We need the top and sides of a bench hot plate's housing. It covers the electrics and carries the heated head, 300 mm square.

Datum: the plate's vertical axis, y to the rear, heights from the housing's lower edge.
- Rear panel: fits inside, 316.8 mm wide, 103.4 high, upper corners R16.4; outer face at y = 155.
- Front panel: from y = -225, upright for 11 mm, then leaning back at 50° to the bench.
- Head: four posts stand on the top, at height 105, with M5 studs at x ±78, y ±105.
- Lead sleeve: on the axis, in a grommet for a 25 mm hole.
- Switch: right side, y = -165, height 37; opening 28.5 high, 22 wide.
- Bottom pan: M4 screws at height 10, y = -165 and 105, both sides.

A 30 N rearward push on the open lid acts 0.35 m above the top. Warm air must leave upwards. Width is limited to 370 mm. It is wiped with isopropanol. 300 a year.

The shell has to close over two end panels, carry four posts and let warm air out.

It is 1.5 mm steel DC01, laser cut and bent, then TIG welded to the panels and powder coated. Top and sides are one blank, so no seam runs along the top. The R18 shoulders are formed in many light brake strokes, which needs no special tool. Less the sheet, they leave R16.5 inside, 0.1 mm clear of the rear panel. The side walls' front edges follow the 50° slope.

The lid's push gives 30 × 0.35 / 0.21 = 50 N on a pair of posts, 25 N each. Their studs pass through 5.5 mm holes.

Nine slanted slots of 30 x 3 mm let air out. They are far too narrow for a 12 mm test finger. The pan's M4 screws get 5 mm holes, since their positions depend on bends in both pieces.

The model, in build123d:

```python
"""Shell."""

from build123d import *

STEEL = 1.5
BASE_W, BASE_H, SHOULDER_R, LIP_H, SLOPE, FRONT = 320, 105, 18, 11, 50, -225
REAR = 155
VENT_W, VENT_L, VENT_ANGLE, VENT_PITCH, VENTS, VENT_Y = 3, 30, 75, 33.5, 9, -52
FOOT_H = 20
ROCKER_Y = -165
ROCKER_H = 37
ROCKER_CUT = (28.5, 22)
PAN_SCREW_H = 10
PAN_SCREW_Y = (-165, 105)
POSTS = (156, 210)
SHELL_GROMMET = (25, 19)
CLEAR = {3: 3.4, 4: 4.5, 5: 5.5}
WIDE = 5
INNER_H = BASE_H - STEEL
STAND = (Align.CENTER, Align.MIN)


def grid(x_pitch, y_pitch, across=2, along=2):
    return [(p.position.X, p.position.Y) for p in GridLocations(x_pitch, y_pitch, across, along).local_locations]


BASE = Pos(0, 0, FOOT_H)
SLOPED = Pos(0, 0, LIP_H) * Rot(SLOPE, 0, 0)
SWITCH = BASE * Pos(BASE_W / 2, ROCKER_Y, ROCKER_H) * Rot(0, 90, 0)
POST_AT = grid(*POSTS)
PAN_FIX = [Pos(side * BASE_W / 2, y, FOOT_H + PAN_SCREW_H) * Rot(0, side * 90, 0) for side in (-1, 1) for y in PAN_SCREW_Y]


def punches(places, d, piece):
    """Holes through one wall at places of the product, for the piece that stands at `piece`."""
    with BuildPart(mode=Mode.PRIVATE) as pins:
        with Locations([piece.inverse() * place for place in places]):
            Cylinder(d / 2, 4 * STEEL)
    return pins.part


def arch(inset):
    """The shell's section, so far inside its skin."""
    with BuildSketch(mode=Mode.PRIVATE) as section:
        Rectangle(BASE_W - 2 * inset, BASE_H - inset, align=STAND)
        fillet(section.vertices().group_by(Axis.Y)[-1], SHOULDER_R - inset)
    return section.sketch


with BuildPart() as room:
    with BuildSketch(Plane.XZ.offset(-REAR)):
        add(arch(STEEL))
    extrude(amount=REAR - FRONT)
    split(bisect_by=Plane(Pos(0, FRONT, 0) * SLOPED), keep=Keep.BOTTOM)
with BuildPart() as shell:
    thicken([f for f in room.faces() if abs(f.normal_at().Y) < 0.01 and f.normal_at().Z > -0.5], STEEL)
    with BuildSketch(Plane.XY.offset(INNER_H)):
        with Locations((0, VENT_Y)), GridLocations(VENT_PITCH, 0, VENTS, 1):
            SlotOverall(VENT_L, VENT_W, rotation=VENT_ANGLE)
        with Locations(POST_AT):
            Circle(CLEAR[5] / 2)
        Circle(SHELL_GROMMET[0] / 2)
    extrude(amount=STEEL, mode=Mode.SUBTRACT)
    with Locations(BASE.inverse() * SWITCH):
        Box(*ROCKER_CUT, 4 * STEEL, mode=Mode.SUBTRACT)
    add(punches(PAN_FIX, WIDE, BASE), mode=Mode.SUBTRACT)

result = shell.part
```
